Behind a lifted roller head's 10 mm carriage plate, one bracket carries the closing cylinder below and the stop screw above. Keep it light: a small actuator lifts it.

Datum: cylinder axis x = 0, carriage back edge y = 0, carriage top z = 0.
- Carriage: M5 threads in its back edge at x = ±20.5, z = -5; pocket 57 wide behind that edge
- Cylinder: axis z = -37, 40 square, front face at y = -12, four M5 screws on a 28 square from behind; a 20 mm joint passes forward. A moving lug comes back to y = -21.
- Stop screw: along y at x = -5, z = 15. Its nut, 12.9 wide, seats from behind at y = 29, with M3 screws 10 to each side and 11 below.
- The slide above comes back to y = 19.
- Guard: 41 wide inside, M3 screws in both sides at y = 10 and 24, z = -13

Cylinder and stop each load it with 294 N along y. 50 a year.

Push and stop belong to one force loop, so one piece closes it: a fork above, a base against the carriage's edge, and a leg below. Milled from 6061-T6 bar it weighs about 0.115 kg; steel would weigh nearly three times that. It is anodised.

The leg is 8 mm thick and fills y = -20 to -12, leaving the lug 1 mm. A 22 mm hole passes the joint. A 6 mm shelf joins it to the base and holds the guard's screws. That is the weakest section: 294 N, 24 mm below its middle, bend its 41 x 6 mm with 29 N/mm².

The fork is 8 mm thick too, from y = 21 to 29, so the slide clears it by 2 mm. Its 13 mm slot is open at the top. At the root it sees 10 N/mm².

The base is 50 mm wide in the 57 mm pocket. The faces that meet the carriage and the cylinder's holes are cut in one set-up.

The model, in FreeCAD:

```python
"""Cylinder bracket. The fork holds the stop screw, called depth screw here; the leg under the carriage carries the cylinder.

The brief's datum lies at x = -10, y = 60, z = 0 of this program.
"""

import math

import FreeCAD as App
import Part
from FreeCAD import Vector

G_EIGHTH, G_QUARTER = 9.73, 13.16
PITCH = {2: 0.4, 3: 0.5, 4: 0.7, 5: 0.8, 6: 1, 8: 1.25, 10: 1.5, 20: 1.5, G_EIGHTH: 0.907, G_QUARTER: 1.337}  # M20: gland thread, EN 60423
CLEARANCE = {3: 3.4, 4: 4.5, 5: 5.5, 6: 6.6, 8: 9}
carriage_w = 110
carriage_t = 10
carriage_at = (7, 5)
carriage_back = carriage_at[1] + carriage_w / 2
roller_h = 20
roller_foot_h = 5
wire_h = roller_foot_h + roller_h / 2
slide_x = -15
cylinder_square = 40
cylinder_grid = 28
cylinder_x, cylinder_y, cylinder_drop = -10, 48, 37
fork_w, fork_t, fork_h, fork_y, fork_slot, fork_bevel = 40, 8, 32, 81, 13, 5
fork_base_w = 50
fork_shelf = 6
fork_pitch = 41
fork_leg_t = 8
fork_leg_hole = 22
fork_r = 5.5
fork_leg_w = cylinder_square + 1
shroud_screw_y, shroud_thread = (70, 84), 6
depth_h = wire_h
depth_nut_pitch, depth_nut_drop = 20, 11  # its two screws
BACK = Vector(0, 1, 0)


def grid(dx, dy, at=(0, 0)):
    """The corners of a rectangle; a pair if one side is 0."""
    return [(at[0] + x, at[1] + y) for x in sorted({-dx / 2, dx / 2}) for y in sorted({-dy / 2, dy / 2})]


def tapped(d, depth, at, inward):
    """A blind thread, with its core hole three pitches deeper."""
    thread = Part.makeCylinder(d / 2, depth, at, inward)
    core = Part.makeCylinder(round(d - PITCH[d], 1) / 2, depth + 3 * PITCH[d], at, inward)
    return thread.fuse(core)


depth_nut_screw_at = grid(depth_nut_pitch, 0, (slide_x, depth_h - depth_nut_drop))
shroud_screw_places = [(Vector(cylinder_x + k * fork_leg_w / 2, y, -carriage_t - fork_shelf / 2), Vector(-k, 0, 0)) for k in (-1, 1) for y in shroud_screw_y]

back, shelf, leg = fork_y + fork_t, -carriage_t - fork_shelf, cylinder_y - fork_leg_t
toe = -cylinder_drop - cylinder_square / 2


def on_back(*points):
    return [Vector(x, back, z) for x, z in points]


# Fork, with its slot, bevels and fillet in the profile
fork_left, fork_right = slide_x - fork_w / 2, slide_x + fork_w / 2
base_left, base_right = cylinder_x - fork_base_w / 2, cylinder_x + fork_base_w / 2
slot_r = fork_slot / 2
r_mid = fork_r * (1 - math.sqrt(0.5))
right_side = Part.makePolygon(on_back(
    (fork_right, fork_r),
    (fork_right, fork_h - fork_bevel),
    (fork_right - fork_bevel, fork_h),
    (slide_x + slot_r, fork_h),
    (slide_x + slot_r, depth_h),
))
slot_end = Part.Arc(*on_back((slide_x + slot_r, depth_h), (slide_x, depth_h - slot_r), (slide_x - slot_r, depth_h))).toShape()
left_side = Part.makePolygon(on_back(
    (slide_x - slot_r, depth_h),
    (slide_x - slot_r, fork_h),
    (fork_left + fork_bevel, fork_h),
    (fork_left, fork_h - fork_bevel),
    (base_left, -carriage_t),
    (base_right, -carriage_t),
    (base_right, 0),
    (fork_right + fork_r, 0),
))
corner = Part.Arc(*on_back((fork_right + fork_r, 0), (fork_right + r_mid, r_mid), (fork_right, fork_r))).toShape()
outline = Part.Wire(right_side.Edges + [slot_end] + left_side.Edges + [corner])
fork = Part.Face(outline).extrude(Vector(0, -fork_t, 0))

plate = Part.makeBox(fork_base_w, back - carriage_back, carriage_t, Vector(base_left, carriage_back, -carriage_t))

leg_points = [(leg, -carriage_t), (leg, toe), (cylinder_y, toe), (cylinder_y, shelf), (back, shelf), (back, -carriage_t), (leg, -carriage_t)]
leg_profile = Part.makePolygon([Vector(cylinder_x - fork_leg_w / 2, y, z) for y, z in leg_points])
bracket_leg = Part.Face(leg_profile).extrude(Vector(fork_leg_w, 0, 0))

body = fork.multiFuse([plate, bracket_leg]).removeSplitter()

holes = []
for x, z in grid(fork_pitch, 0, (cylinder_x, -carriage_t / 2)):
    holes.append(Part.makeCylinder(CLEARANCE[5] / 2, back - carriage_back, Vector(x, carriage_back, z), BACK))
holes.append(Part.makeCylinder(fork_leg_hole / 2, fork_leg_t, Vector(cylinder_x, leg, -cylinder_drop), BACK))
for x, z in grid(cylinder_grid, cylinder_grid, (cylinder_x, -cylinder_drop)):
    holes.append(Part.makeCylinder(5 / 2, fork_leg_t, Vector(x, leg, z), BACK))  # M5
for x, z in depth_nut_screw_at:
    holes.append(Part.makeCylinder(3 / 2, fork_t, Vector(x, fork_y, z), BACK))  # M3
for at, inward in shroud_screw_places:
    holes.append(tapped(3, shroud_thread, at, inward))

result = body.cut(holes).removeSplitter()
Part.show(result)
```
